Shields a computer on a skiing robot's deck from thrown snow and knocks. Positions are in mm from the body's middle, x forward, heights from the deck.

- Computer: x 103 to 203, 150 wide, 60 high. It gives off about 30 W and has no fan.
- A cable gland, 27 high, stands behind it at (86, 0). Leads bend from there into the computer's rear, and some go on to a modem at x -16.
- Fixing: four M4 bolts through the deck at x 80 and 180, y ±102.5.
- In front, a lidar's pedestal begins at x 219. The lidar looks over the hood from height 130 up.
- Snow comes mainly from the front and above, at 10 m/s; -20 to 40 °C.
- Must come off with hand tools. Two a year.

The computer must breathe yet stay dry, so I close the top and front, let fresh air in under the back and let warm air out through slots high in the sides. The front reaches down to 2 mm above the deck, which lets melted snow drain. The back slopes at 65° and ends 42 mm up, where the modem's leads go out.

A front that stopped 23.5 mm up, for air, would let snow fly straight in, as the pedestal is 120 mm wide and covers only the middle of such a gap. Below its bend the front is 186 mm wide, to cover the sides' edges; at the bend's own 177 mm, a slit 3 mm wide would stand open at each front corner. Seen from the front, only a hole 3 mm wide and 2 mm high is left at each top corner, where the bends meet. Between the sides' edges and the front, a gap 2 mm wide stays open to the side all the way down, and some snow thrown from the side can come in there. At each top rear corner a notch 11 mm long and about 2 mm wide is open upward, 25 mm behind the computer.

Without openings high up, warm air would gather under the top and spill out only below the back's edge, 18 mm lower than the computer's top. So each side has two level slots, 100 mm long and 10 mm high, at heights 65 to 75 and 85 to 95. The four have 39 cm² in all, about 60 mm above the middle of the inlet. With the air inside 30 K warmer than outside, the draught through them is about 0.2 m/s, or 0.8 litres a second, and carries off over 20 of the 30 W; sheet and deck shed the rest. Snow from the front and above passes the slots, but some thrown from the side can come in.

One sheet of 5052-H32, 1.5 mm thick, gives all of it: top, sides with feet, front and back. Laser and brake need no tool of their own, and this alloy bends at a 2 mm inside radius without cracking.

- The top is 104 mm high: under the lidar's view, with 42 mm over the computer for the leads' bends.
- The front's outer face is at x 206.5, 12.5 mm short of the pedestal.
- Lips of 8 mm on the sides lie beside the sloping back and stiffen the sides' rear edges.
- The feet turn outward, so the bolts' heads are reached from above; their nuts lie under the deck, which has to be lifted first.

It is powder-coated after folding.

CAD program (OpenSCAD, mm):

```openscad
// Hood. Folded from one sheet: top, two sides with feet and lips, the sloping back and a front.

$fn = 96;

EPS = 0.01;
CLEAR_4 = 4.5;

HOOD_X = [78, 203];
HOOD_Y = 93;
HOOD_H = 104;
HOOD_T = 1.5;
HOOD_SLOPE = 65;
HOOD_SLOPE_L = 66;
HOOD_FOOT = 16;
HOOD_SCREW_X = [80, 180];

HOOD_R = 2;         // inside bend radius
HOOD_FRONT = 98.5;  // the front ends 2 above the deck, against snow
HOOD_LIP = 8;       // the sides wrap round the back
HOOD_SLOT = [100, 10];   // length and height of the slots in the sides
HOOD_SLOT_Z = [70, 90];  // the levels of their middles

out = HOOD_R + HOOD_T;  // outside bend radius
bend_y = HOOD_Y - out;
bend_z = HOOD_H - out;

function polar(r, angle, x = 0, y = 0) = [x + r * cos(angle), y + r * sin(angle)];

function arc(r, from, to, x = 0, y = 0, n = 24) =
    [for (i = [0:n]) polar(r, from + (to - from) * i / n, x, y)];

knee = polar(HOOD_SLOPE_L, 180 + HOOD_SLOPE, HOOD_X[0], bend_z);

// Half the section (y, z) across the hood: top, bend, side, bend and foot.
module half_section() {
    foot_y = HOOD_Y + HOOD_R;
    polygon(concat(
        [[-EPS, HOOD_H]],
        arc(out, 90, 0, bend_y, bend_z),
        arc(HOOD_R, 180, 270, foot_y, out),
        [[HOOD_Y + HOOD_FOOT, HOOD_T], [HOOD_Y + HOOD_FOOT, 0]],
        arc(out, 270, 180, foot_y, out),
        arc(HOOD_R, 0, 90, bend_y, bend_z),
        [[-EPS, HOOD_H - HOOD_T]]
    ));
}

// Top, sides and feet, trimmed to the outline (x, z) of a side.
module top_and_sides() {
    intersection() {
        rotate([90, 0, 90])
            linear_extrude(HOOD_X[1] + 1) {
                half_section();
                mirror([1, 0]) half_section();
            }
        rotate([90, 0, 0])
            linear_extrude(2 * (HOOD_Y + HOOD_FOOT + 1), center = true)
                polygon([
                    [HOOD_X[0], HOOD_H + 1],
                    [HOOD_X[0], bend_z],
                    knee,
                    [knee[0], -1],
                    [HOOD_X[1], -1],
                    [HOOD_X[1], HOOD_H + 1]
                ]);
    }
}

// Bend and lip along the sloping edge of a side.
module slope_lip() {
    translate([HOOD_X[0], bend_y, bend_z])
        rotate([0, -90 - HOOD_SLOPE, 0])
            rotate([0, 0, 90])
                linear_extrude(HOOD_SLOPE_L)
                    polygon(concat(
                        [[-HOOD_LIP, -out]],
                        arc(out, -90, 0),
                        [[out, EPS], [HOOD_R, EPS]],
                        arc(HOOD_R, 0, -90),
                        [[-HOOD_LIP, -HOOD_R]]
                    ));
}

// Sheet bent down from an end of the top.
module flap(x, way, angle, length, lip) {
    end = 90 - way * angle;
    tips = [for (r = [HOOD_R, out])
        polar(r, end, x, bend_z) + polar(length, end - way * 90)];
    rotate([90, 0, 0])
        linear_extrude(2 * (bend_y - lip - 1), center = true)
            polygon(concat(
                [[x - way * EPS, HOOD_H - HOOD_T]],
                arc(HOOD_R, 90, end, x, bend_z),
                tips,
                arc(out, end, 90, x, bend_z),
                [[x - way * EPS, HOOD_H]]
            ));
}

module slot(size) {
    hull()
        for (s = [-1, 1])
            translate([s * (size[0] - size[1]) / 2, 0])
                circle(d = size[1]);
}

difference() {
    union() {
        top_and_sides();
        slope_lip();
        mirror([0, 1, 0]) slope_lip();
        flap(HOOD_X[0], -1, HOOD_SLOPE, HOOD_SLOPE_L, HOOD_LIP);
        flap(HOOD_X[1], 1, 90, HOOD_FRONT, 0);
        // below its bend the front covers the sides' edges
        translate([HOOD_X[1] + HOOD_R, -HOOD_Y, bend_z - HOOD_FRONT])
            cube([HOOD_T, 2 * HOOD_Y, HOOD_FRONT]);
    }

    // warm air leaves through both sides, above the computer
    for (z = HOOD_SLOT_Z)
        translate([(HOOD_X[0] + HOOD_X[1]) / 2, 0, z])
            rotate([90, 0, 0])
                linear_extrude(4 * HOOD_Y, center = true)
                    slot(HOOD_SLOT);

    // screw holes in the feet
    for (x = HOOD_SCREW_X, s = [-1, 1])
        translate([x, s * (HOOD_Y + HOOD_FOOT / 2 + 1.5), -EPS])
            cylinder(d = CLEAR_4, h = HOOD_T + 2 * EPS);
}
```
